Inside a track's belt tensioner, a fixed nut takes the thrust of the jack screw and anchors the bolts that lock the sliding tube around it.

Datum: the jack screw's axis, and the line through the two locking bolts. Outward is toward the idler wheels.
- The tube is 32 mm high and 62 mm wide inside, its floor 16 mm below the axis.
- The jack is an M10 screw, 80 mm long under its head. The head's underside moves from 11 to 61 mm outward of the bolts. At 11 mm it must come to rest on this part.
- Two M8 bolts come up from a fixed outer tube, through slots 8.4 mm wide in the sliding tube's floor, 16 mm each side of the axis, reaching 20 mm above it. They draw this part down on the floor.
- Thrust is 2.7 kN along the jack; the bolts together hold 5.5 kN of lift.
- Damp and mud.
- Twenty a year.

One solid block can be the nut for all three screws. It is sawn from 50 × 30 mm bright flat bar in S355, so only the two ends are cut, and it fits the tube with 2 mm above and 6 mm each side.

It is 46 mm long. The outer end lies 11 mm from the bolts, where it stops the jack's head at the slack setting. At the far setting the screw reaches only 19 mm past the bolts, which leaves 11 + 19 = 30 mm of M10 thread engaged, three diameters, under the full thrust.

The M8 threads run right through the 30 mm height, and the bolts use 20 mm of them. At 16 mm from the axis they leave 7 mm of steel beside the M10 thread and 5 mm at the outside.

The holes are drilled and tapped in a jig. Zinc plating keeps rust off the outside; the threads are masked so that they still fit. That leaves them bare, so the M10 thread is greased when the jack goes in, or the jack would rust fast. The M8 threads are kept free of grease: the locking bolts go in with medium threadlocker, which keeps them from shaking loose and seals out the damp.

The part in CadQuery (millimetres):

```python
"""Tension block. Stands still inside the slide, as the nut of the jack screw and of both locking bolts; z is the jack screw's axis, outward, and x is up; the origin is midway along the block, 12 mm inward of the bolts' line."""

import cadquery as cq

SIDES = (1, -1)  # left, right
SLIDE = (40, 70, 4, 8)
BLOCK = (30, 50, 46)
BLOCK_BOLTS = [(side * 16, 12) for side in SIDES]  # across and along the jack screw, from the origin; abreast near the outer end, where the belt lifts the slide
JACK = (10, 80)
BLOCK_BASE = SLIDE[2] - SLIDE[0] / 2

result = (
    cq.Workplane("XY")
    .box(*BLOCK)
    .translate((BLOCK_BASE + BLOCK[0] / 2, 0, 0))
    .faces(">Z")
    .workplane(origin=(0, 0, 0))
    .hole(JACK[0])  # M10
    .faces(">X")
    .workplane(origin=(0, 0, 0))
    .pushPoints(BLOCK_BOLTS)
    .hole(8)  # M8
)
```
